Two AA cells lie side by side in a toy's battery bay, 15 mm apart and pointing opposite ways, and this piece joins them in series at one end. Take the bay's floor as datum: the cell axes are 7.15 mm above it, and the door leaves about 17 mm of height. The floor is 1.5 mm ABS with free space behind, and I can still pierce it; the end wall is plain. One pole is a 5.5 mm nub, the other a 5 mm coil spring that is soldered on and presses with about 5 N. Beside the nub stand two ribs 12.5 mm high, 1 to 1.3 mm thick and 1 mm proud of the wall, 6.1 mm apart at the top and 5.8 mm at the floor, which keep a reversed cell off. It carries 1 A, and must stay put when cells are levered out. With three in a toy, that is 300,000 a year.

The end wall takes the cells' push, so the contact only has to conduct and hold itself in place. It is a flat blank of 0.3 mm phosphor bronze, nickel plated, with no bends, and springy enough to snap in.

Two pads 5.6 mm wide stand on the floor at 15 mm centres. They pass between the ribs with 0.1 to 0.25 mm to spare on each side and still carry the 5 mm spring. A bar 2.4 mm deep joins them at the top, 15.2 mm up, where it clears the ribs. Its section of 0.72 mm² drops only about 2 mV at 1 A.

Outside the pads two legs go down through slots in the floor, and barbs of 0.45 mm catch behind it. The legs are free for 14.5 mm above the barbs, so springing in by 0.4 mm strains them by about 0.4%, which hard-rolled bronze stands.

CAD program (CadQuery, mm):

```python
"""Link contact. u is x and v is y; the bar's top edge lies on y = 0, the bay's floor at y = -15.2 and its end wall at z = 0.

BAY_FLOOR, CONTACT_TOP and CONTACT_FOOT are heights above a level 29 mm under that floor."""

import cadquery as cq


def flip(points):
    return [(-p[0], *p[1:]) for p in reversed(points)]


def whole(half):
    """A symmetric outline from its half at u > 0."""
    return half + [p for p in flip(half) if p[0]]


WALL = 1.5
CELL_PITCH = 15
BAY_FLOOR = 29
CONTACT_T, CONTACT_TOP, CONTACT_BAR, CONTACT_PAD, CONTACT_LEG, CONTACT_LEG_U, CONTACT_FOOT, CONTACT_BARB = 0.3, 44.2, 2.4, 5.6, 1.5, 5.4, 24.5, 0.45


def contact_legs(poles):
    reach = (poles - 1) * CELL_PITCH / 2 + CONTACT_LEG_U
    return -reach, reach


def contact_outline(poles):
    """A rigid pad for each pole lies on the bay's end wall and stands on its floor, between two legs whose barbs snap behind that floor. The legs point to -v."""
    leg, pad_end = contact_legs(poles)[1], ((poles - 1) * CELL_PITCH + CONTACT_PAD) / 2
    inner, outer = leg - CONTACT_LEG / 2, leg + CONTACT_LEG / 2
    floor, catch, foot = (h - CONTACT_TOP for h in (BAY_FLOOR, BAY_FLOOR - WALL - 0.2, CONTACT_FOOT))
    gap = [(pad_end - CONTACT_PAD, -CONTACT_BAR), (pad_end - CONTACT_PAD, floor)] * (poles - 1)
    return whole([*gap, (pad_end, floor), (pad_end, -CONTACT_BAR), (inner, -CONTACT_BAR), (inner, foot), (outer - 0.2, foot), (outer + CONTACT_BARB, catch), (outer, catch), (outer, 0)])


poles = 2

result = cq.Workplane("XY").polyline(contact_outline(poles)).close().extrude(CONTACT_T)
```
